A spraying drone's nozzle tube is slender, so a stiffening rail runs beside it. Design the link that ties the two together on each side of the middle.

- Nozzle tube: 20 mm outside. It must still slide out lengthwise for cleaning. In use, screws in two other brackets on the rail hold it lengthwise.
- Rail: 18 mm outside, parallel to the tube, axes 33 mm apart. The link may stay on the rail for good.
- Along the tube there are 41 mm free between the neighbouring nozzle holders.
- Load: 20 N in any direction between tube and rail, from half a 1.3 kg boom at 3 g.
- Outdoors, wet with crop spray.
- The moulding shop can't fill walls thicker than 4.5 mm.
- 2,000 a year are needed.

Two closed eyes joined by a web do the job without screws: the rail is bonded into one, and the tube slides in the other. At 2,000 a year I mould the link in PA6-GF30.

The bores are 20.2 and 18.1 mm at mid-width. The mould parts across the middle, so each bore opens by 0.6° toward both faces and the tight line stays in the centre. The tube's eye has more play than the rail's because the tube must slide: a moulded bore of this size can come out 0.1 mm small, which at 20.1 mm would leave a 20 mm tube no play. At 20.2 mm it still has 0.1 mm. Walls of about 3.7 mm round the eyes and a 4 mm web stay under the shop's 4.5 mm limit.

The link is 20 mm wide, about half of the free length, which leaves room to place it between the nozzle holders.

The worst load is 20 N across the web. The tube can turn in its eye and the rail can't, so the lever runs from the tube's axis to the smaller eye's edge. That is 20 mm, so the web sees about 0.4 N m on some 50 mm³, or 8 MPa. That is low for this nylon, even when damp.

CAD program (CadQuery, mm):

```python
"""Rail clamp."""

import math
import cadquery as cq

BOND = 0.1  # play on the diameter of the bonded rail
TUBE_PLAY = 0.2  # and of the tube, which must slide even if the bore is moulded 0.1 small
DRAFT = 1
BOOM_D = 20
RAIL_D = 18
RAIL_BACK = 33
CLAMP_W = 20
tan = lambda degrees: math.tan(math.radians(degrees))


def make_turned(outside):
    """A solid round piece: its outside as (r, z) from below."""
    points = [(0, outside[0][1]), *outside, (0, outside[-1][1])]
    return cq.Workplane("XZ").polyline(points).close().revolve(360, (0, 0, 0), (0, 1, 0))


first = BOOM_D
second = RAIL_D
apart = RAIL_BACK
width = CLAMP_W
wall = 3.8

# the web between the two rings, drafted both ways from the middle
middle = 4 / 2
edge = middle - width / 2 * tan(DRAFT)
link = (
    cq.Workplane("YZ")
    .polyline([
        (edge, -width / 2), (middle, 0), (edge, width / 2),
        (-edge, width / 2), (-middle, 0), (-edge, -width / 2),
    ])
    .close()
    .extrude(apart)
)

for x, d, play in ((0, first, TUBE_PLAY), (apart, second, BOND)):
    slope = width / 2 * tan(0.6)
    ring = make_turned([(d / 2 + wall - slope, -width / 2), (d / 2 + wall, 0), (d / 2 + wall - slope, width / 2)])
    bore = make_turned([((d + play) / 2 + slope, -width / 2), ((d + play) / 2, 0), ((d + play) / 2 + slope, width / 2)])
    link = link.union(ring.translate((x, 0, 0))).cut(bore.translate((x, 0, 0)))

result = link
```
